We need the table top of a potting machine: it catches dripped resin, hardener and solvent, and gets scraped clean. One per machine, 60 a year.

Datum is the frame's front left corner and its top; the frame is 1615 × 2870 mm. Seven bearers, 30 mm wide and 30 mm high, cross it from x = 103.5 to 1511.5, with middles from y = 30 to 2840, evenly spaced. The deck lies on them. Three work rails are screwed down through it at x = 153, 785.5 and 1333, on each of the first six bearers. The nuts there have heads 10 mm across and 1 mm high, standing on the bearers. A waste cup with a 100 mm body and a 110 mm rim hangs at x = 330, y = 2500. Drive belts run along both sides, up to x = 85 and from x = 1530, and the clamps that tie them to the moving bridge pass at the deck's height, up to x = 92 and from x = 1523. A hood over each of the belts' four pulleys is welded to the deck's sides, 3 to 27 mm above the frame. The rails carry 150 kg of work, and are stiff enough to bring it to the bearers.

Glue and solvent would lift paint, and a scraper would finish it, so the deck is bare 304 stainless. It only spans between bearers, and 1.2 mm is enough because the rails bring the work's weight down over them.

That thickness also suits the nuts. Their 1 mm heads sit in 11 mm holes, just below the surface, so the rails clamp the sheet and not the nuts. A 101 mm hole takes the cup.

At 1423 × 2854 mm the deck covers the bearers and stays 11 mm from the belts and 4 mm from their clamps. All edges fold down 30.2 mm, which hides the bearers' ends, stiffens the rim and ends 1 mm above the frame. The bends have a 5 mm inner radius. Laid flat, the blank is about 1476 × 2907 mm, so one piece comes out of a 1500 × 3000 sheet, with no seam for glue to creep into.

The part in CadQuery (millimetres):

```python
"""Deck. Stainless pan, open side down; it lies with its face toward -y and its length along z.
x counts from the middle of the frame's width, y down from the deck's top, 31.2 mm above the frame, and z from the deck's front edge, 8 mm behind the frame's."""

import cadquery as cq

WIDTH, LENGTH = 1615, 2870
TUBE = 60
BEARER = 30
BEARER_Y = [TUBE / 2 + k * (LENGTH - TUBE) / 6 for k in range(7)]
LONG_BEND = 5
DECK_T, DECK_X, DECK_Y = 1.2, 96, 8
WORK_X = (175, WIDTH / 2, 1355)
WORK_SCREW_X = -22
WORK_SCREW_Y = BEARER_Y[:6]
CUP_AT = (330, 2500)
CUP_D = 100


def pan(wide, high, deep, t, r):
    """A sheet facing -y with all four edges folded back; it stands on z = 0."""
    bend = t + r
    centered = (True, False, False)
    sides = (
        cq.Workplane("XY", origin=(0, 0, bend))
        .box(wide, deep, high - 2 * bend, centered=centered)
        .edges("|Z and <Y")
        .fillet(bend)
        .cut(
            cq.Workplane("XY", origin=(0, t, bend))
            .box(wide - 2 * t, deep, high - 2 * bend, centered=centered)
            .edges("|Z and <Y")
            .fillet(r)
        )
    )
    ends = (
        cq.Workplane("XY")
        .box(wide - 2 * bend, deep, high, centered=centered)
        .edges("|X and <Y")
        .fillet(bend)
        .cut(
            cq.Workplane("XY", origin=(0, t, t))
            .box(wide - 2 * bend, deep, high - 2 * t, centered=centered)
            .edges("|X and <Y")
            .fillet(r)
        )
    )
    return sides.union(ends)


RIVET_NUT_HEAD = 10

screw_holes = (
    cq.Workplane("XZ")
    .pushPoints([(x + WORK_SCREW_X - WIDTH / 2, y - DECK_Y) for x in WORK_X for y in WORK_SCREW_Y])
    .circle((RIVET_NUT_HEAD + 1) / 2)
    .extrude(-DECK_T)
)
cup_hole = (
    cq.Workplane("XZ")
    .center(CUP_AT[0] - WIDTH / 2, CUP_AT[1] - DECK_Y)
    .circle((CUP_D + 1) / 2)
    .extrude(-DECK_T)
)

result = (
    pan(WIDTH - 2 * DECK_X, LENGTH - 2 * DECK_Y, BEARER + DECK_T - 1, DECK_T, LONG_BEND)
    .cut(screw_holes)
    .cut(cup_hole)
)
```
